Design the main carrier of a plug-in power supply's case: floor, right side, and rear beside the fan. Datum: x forward from the front panel, y right of centre, z up from the underside (mm).

- Bay: right face y 41.28, top z 40.1, rear x -307.
- Keep clear: fan, left of y 0.2 behind x -249.5; host socket, rear, z 1 to 12.
- Board, underside z 5, on M3 at (-22, -33), (-60.5, -2.5), (-66, 26.5), (-136, 5.5), (-169.5, 33), (-242, -6), (-287, 18). It enters from the left.
- Cover, 0.8 thick: M3 on top at x -79, -278, y 35; below at x -85, -243, y -35; rear at y 8, z 26.
- Hood: M3 below at (-37.5, -35).
- Nose: takes over the right side from x -44 and the floor from x -4.5; M3 through the floor at (-10.5, ±33.5), (-37, 33.5), (-10.5, 18.6); at its 0.8 cheek x -39.5, z 34.2, pulling 145 N forward.
- Latch: rivets x -146, -156, z 20.3; catch x -61 to -52, z 16.5 to 23.
- M4 earth stud (-33, 23).
- 60,000 a year.

The base has to carry the board, give threads to its neighbours and stay flush in the bay. I make it from 1.0 galvanised steel in a progressive die; bare zinc also gives earth contact at every screw.

- The left side stays open, so the board can slide in.
- Extruded collars add 1.0 on the sheet's inner side: 2.0 of M3 thread, four pitches, without loose nuts.
- Left of y -28 and behind x -31 the floor steps up 0.8, so the cover's flange lies under it and the underside stays level.
- The rear wall starts at z 12, above the socket.
- At the front a tongue 6 wide steps in 0.8 and lies behind the nose's cheek. Its end turns inward as a lead-in. At the 3 mm screw hole, 145 N gives 145 / (3 x 1) = 48 MPa. The step is worse off, as it bends too: at most 145 x 0.8 = 116 N mm on 6 x 1² / 6 = 1 mm³, so 116 + 145 / 6 = 140 MPa. The softest galvanised sheet only begins to yield there, so the tongue holds, with little in hand.
- The catch's window is 10.6 x 7.8, which leaves 0.8 at each end of the catch.
- Screws and rivets that pass through it sit in countersinks.

The model, in CadQuery:

```python
"""Base."""

from math import radians, tan
import cadquery as cq

WIDTH, HEIGHT = 82.55, 40.1
SIDE = WIDTH / 2
REAR = -307
NOSE = -44
BASE_T = 1.0
SKIN_T = 0.8
UNDER = HEIGHT - SKIN_T  # underside of cover and hood
LIP_Y, TAB_Y, TAB_W, SCREW_Y = 37, 30.5, 12, 35  # lips and screw tabs
TOP_SCREWS = (-79, -278)
FLOOR_SCREWS, JOGGLE_ANGLE = (-85, -243), 25  # the floor steps up over the cover's flange
EAR_X = -31.3
EAR_SCREW = -37.5
LAP_X = NOSE - 2.2
FRONT_SCREWS = ((-10.5, -33.5), (-10.5, 33.5), (-37, 33.5))  # floor to the handle's feet
TIE_SCREW, TIE_W, GRILLE_SCREW = (-39.5, 34.2), 6, (8, 26)  # ties from the base to the nose and to the grille
THREAD, COLLAR_H, HEAD_D, HEAD_CONE, HEAD_HOLE = 3, 1.0, 5.5, 120, 3.6  # M3 in extruded collars, shallow countersunk heads
SOCKET_TOP = 12  # the host's card-edge socket enters under the rear wall
FLOOR_SEAM = -4.5
INLET_Y = 18.6
LEAF_Z = 20.3
RIVETS = (-146, -156)
CATCH_X = -52
CATCH_L = 9
CATCH_W = 6.8
RIVET_HOLE = 3.1
RIVET_HEAD = 4.4
FAN = 40
FAN_L = 56
FAN_Y = -20.1
FAN_X = REAR + SKIN_T
BAY_X, BAY_Y = FAN_X + FAN_L + 0.7, FAN_Y + FAN / 2 + 0.3  # corner of the fan's cut-out
POSTS = ((-22, -33), (-60.5, -2.5), (-66, 26.5), (-136, 5.5), (-169.5, 33), (-242, -6), (-287, 18))
POST_D = 4.2
EARTH = (-33, 23)
EARTH_D = 4


def face_at(point, normal):
    return cq.Plane(origin=point, normal=normal)


UP = (0, 0, 1)
DOWN = (0, 0, -1)
RIGHT = (0, 1, 0)
BACK = (-1, 0, 0)
TOP_SEATS = [face_at((x, SCREW_Y, HEIGHT), UP) for x in TOP_SCREWS]
FLOOR_SEATS = [face_at((x, -SCREW_Y, 0), DOWN) for x in FLOOR_SCREWS]
FRONT_SEATS = [face_at((x, y, 0), DOWN) for x, y in FRONT_SCREWS]
GRILLE_SEATS = [face_at((REAR, *GRILLE_SCREW), BACK)]
EAR_SEATS = [face_at((EAR_SCREW, -SCREW_Y, 0), DOWN)]
SILL_SEATS = [face_at((FRONT_SCREWS[0][0], INLET_Y, 0), DOWN)]
TIE_SEATS = [face_at((TIE_SCREW[0], SIDE, TIE_SCREW[1]), RIGHT)]
RIVET_SEATS = [face_at((x, SIDE, LEAF_Z), RIGHT) for x in RIVETS]


def block(xs, ys, zs):
    """A box between two values on each axis."""
    size = [abs(b - a) for a, b in (xs, ys, zs)]
    return cq.Workplane("XY").box(*size, centered=False).translate((min(xs), min(ys), min(zs)))


def bent(plane, middle, t, r, ends):
    """A strip of sheet: its middle line on the plane, inside radius r, between two ends along the normal."""
    points = [cq.Vector(*p) for p in middle]
    sides = [cq.Vector(0, 0, 1).cross(b - a).normalized() for a, b in zip(points, points[1:])]
    corners = [(p, (a + b) * (t / 2 / (1 + a.dot(b))), a.cross(b).z) for p, a, b in zip(points, sides[:1] + sides, sides + sides[-1:])]
    outline = [p - mitre for p, mitre, _ in corners] + [p + mitre for p, mitre, _ in corners[::-1]]
    section = cq.Sketch().polygon(outline + outline[:1])
    for p, mitre, turn in corners[1:-1]:
        for s in (1, -1):
            corner = cq.selectors.NearestToPointSelector((p + mitre * s).toTuple())
            section = section.reset().vertices(corner).fillet(r if s * turn > 0 else r + t)
    section.reset()
    return cq.Workplane(plane).workplane(offset=min(ends)).placeSketch(section).extrude(max(ends) - min(ends))


def countersink(body, seats, t, d=HEAD_D, hole=HEAD_HOLE, cone=HEAD_CONE):
    for seat in seats:
        body = body.copyWorkplane(cq.Workplane(seat)).pushPoints([(0, 0)]).cskHole(hole, d, cone, depth=t)
    return body


def collar(body, seats, depth, t):
    """Extruded, tapped holes in a sheet that lies so deep under each screw's head."""
    for seat in seats:
        sheet = cq.Workplane(seat).workplane(offset=-depth)
        body = body.union(sheet.circle((THREAD + t) / 2).extrude(-(t + COLLAR_H)))
        body = body.cut(sheet.circle(THREAD / 2).extrude(-(t + COLLAR_H)))
    return body


def joggle(rise):
    return rise / tan(radians(JOGGLE_ANGLE))


t, wall, step = BASE_T, SIDE - BASE_T / 2, 0.5 - TAB_Y
base = (
    bent("YZ", [(BAY_Y, t / 2), (wall, t / 2), (wall, UNDER - t / 2), (LIP_Y, UNDER - t / 2)], t, t, (REAR + 3.5, NOSE))
    .union(bent("YZ", [(BAY_Y, t / 2), (step + joggle(SKIN_T), t / 2), (step, SKIN_T + t / 2), (2 * SKIN_T - SIDE, SKIN_T + t / 2)],
                t, t, (BAY_X, EAR_X)))
    .union(block((REAR, NOSE + 1.5), (BAY_Y, SIDE - 3), (0, t)))
    .union(block((NOSE + 1.5, FLOOR_SEAM - 0.2), (step + 3, SIDE - SKIN_T - 0.1), (0, t)))
    .union(block((EAR_X + 1.5, FLOOR_SEAM - 0.2), (SKIN_T + 0.1 - SIDE, 0), (0, t)))
)
# Rear wall beside the fan
base = (
    base
    .union(bent("XY", [(REAR + 3.5, wall), (REAR + t / 2, wall), (REAR + t / 2, BAY_Y)], t, t, (SOCKET_TOP, UNDER - 3)))
    .union(block((REAR, REAR + t), (BAY_Y, SIDE - 3), (SOCKET_TOP, UNDER)))
    .cut(cq.Workplane("XY").box(2 * t, 7, TAB_W + 1).translate((REAR, BAY_Y, GRILLE_SCREW[1])))
)
for x in TOP_SCREWS:
    base = base.union(block((x - TAB_W / 2, x + TAB_W / 2), (TAB_Y, LIP_Y), (UNDER - t, UNDER)))
# A short tongue with a lead-in lies inside the front's cheek, so that the nose can't hinge down
(x, z), inner = TIE_SCREW, wall - SKIN_T
base = base.cut(block((LAP_X - 1, NOSE), (LIP_Y, SIDE), (z - TIE_W / 2 - 1.5 * t, UNDER)))
base = base.union(
    bent("XY", [(LAP_X - 2, wall), (LAP_X, wall), (LAP_X + joggle(SKIN_T), inner), (x + 4, inner), (x + 4 + joggle(t), inner - t)],
         t, t, (z - TIE_W / 2, z + TIE_W / 2))
)
base = collar(base, TOP_SEATS + FLOOR_SEATS + EAR_SEATS + TIE_SEATS, SKIN_T, t)
base = countersink(base, FRONT_SEATS + SILL_SEATS + GRILLE_SEATS, t)
base = countersink(base, RIVET_SEATS, t, RIVET_HEAD, RIVET_HOLE, 90)
base = base.cut(cq.Workplane("XY").pushPoints(POSTS).circle(POST_D / 2).extrude(t))
base = base.cut(cq.Workplane("XY").pushPoints([EARTH]).circle(EARTH_D / 2).extrude(t))
base = base.cut(  # window for the catch
    cq.Workplane("XY").box(CATCH_L + 1.6, t, CATCH_W + 1).translate((CATCH_X - CATCH_L / 2, wall, LEAF_Z))
)

result = base
```
